Ten identical wheels guide and support the tracks of each robot, so we need 20,000 a year. Take the track's centre plane and the wheel's axle as datums.

The links' running surface is 18.5 mm from the axle. Guide horns stand on both sides of the wheel, their inner faces 6 mm from the centre plane, and reach 4.8 mm past the running surface.

Each wheel turns on two ball bearings, 5 x 16 x 5 mm, placed evenly about the centre plane. A fixed M5 bolt clamps their inner rings with a washer 1 mm thick and 10 mm across between them. That clamping must not load the balls.

In a hard landing one wheel takes 35 N. It runs unlubricated on nylon links, indoors, on dusty floors. One side faces outward and is seen.

At 20,000 a year a small mould pays. Acetal slides well on nylon and is stiff enough to hold a pressed bearing. The wheel is 37 mm in diameter and 11 mm wide, the width of two bearings and the washer, which leaves 0.5 mm to each horn.

The bearings press in from both sides of a web only 0.8 mm thick. The first, from the inner side, seats on the web. The second, pushed by both rings at once, stops on the washer, 0.2 mm short of the web; forced on to the web, it would load the balls. The web is thinner than the 1 mm washer, so the bolt clamps the inner rings on the washer and cannot squeeze the bearings against the web. The web's 13.5 mm hole clears the washer. The seats are 15.92 mm, a 0.08 mm press fit. They are bored after moulding, because shrinkage would spoil so small a difference.

The outer face is plain. From the inner side, six pockets leave 2.4 mm walls at rim, hub and face, joined by 1.1 mm ribs, so no thick section sinks. The draft is 0.6 degrees.

CAD program (CadQuery, mm):

```python
"""Wheel. The plain face is at +z; the hidden one is cored out between ribs"""

from math import asin, cos, degrees, radians, sin, tan
import cadquery as cq

LEAD_IN = 0.3
WHEEL_D, WHEEL_W, WHEEL_WALL, WHEEL_RIBS, WHEEL_RIB_T = 37, 11, 2.4, 6, 1.1
BEARING_W = 5
BEARING_SEAT_D, WHEEL_WEB_D, POCKET_R, POCKET_FLOOR_R = 15.92, 13.5, 1, 0.6
WEB_RELIEF = 0.2  # the web is thinner than the washer between the bearings, so the bolt can't preload them
DRAFT = 0.6


def polar(centre, radius, angle):
    return centre[0] + radius * cos(radians(angle)), centre[1] + radius * sin(radians(angle))


def turned(*outline):
    """A solid of revolution about z from its half section (radius, z)."""
    return cq.Workplane("XZ").polyline(outline).close().revolve(360, (0, 0, 0), (0, 1, 0))


half, seat, rim, lean = WHEEL_W / 2, BEARING_SEAT_D / 2, WHEEL_D / 2, WHEEL_W * tan(radians(DRAFT))
web = half - BEARING_W
blank = turned((seat + LEAD_IN, -half), (rim, -half), (rim - lean, half - 0.5), (rim - lean - 0.5, half), (seat + LEAD_IN, half), (seat, half - LEAD_IN), (seat, web - WEB_RELIEF),
               (WHEEL_WEB_D / 2, web - WEB_RELIEF), (WHEEL_WEB_D / 2, -web), (seat, -web), (seat, LEAD_IN - half))

# each pocket spans the angle between two ribs, less half a rib's thickness at either side
inner, outer = seat + WHEEL_WALL, rim - WHEEL_WALL
inner_a, outer_a = (180 / WHEEL_RIBS - degrees(asin(WHEEL_RIB_T / 2 / r)) for r in (inner, outer))
sector = (
    cq.Sketch()
    .arc(polar((0, 0), inner, -inner_a), (inner, 0.0), polar((0, 0), inner, inner_a))
    .segment(polar((0, 0), inner, inner_a), polar((0, 0), outer, outer_a))
    .arc(polar((0, 0), outer, outer_a), (outer, 0.0), polar((0, 0), outer, -outer_a))
    .segment(polar((0, 0), outer, -outer_a), polar((0, 0), inner, -inner_a))
    .assemble()
    .vertices()
    .fillet(POCKET_R)
    .reset()
)
pocket = (
    cq.Workplane("XY", origin=(0, 0, -half))
    .placeSketch(sector)
    .extrude(WHEEL_W - WHEEL_WALL, taper=DRAFT)
    .faces(">Z")
    .edges()
    .fillet(POCKET_FLOOR_R)
)

wheel = blank
for i in range(WHEEL_RIBS):
    wheel = wheel.cut(pocket.rotate((0, 0, 0), (0, 0, 1), i * 360 / WHEEL_RIBS))

result = wheel
```
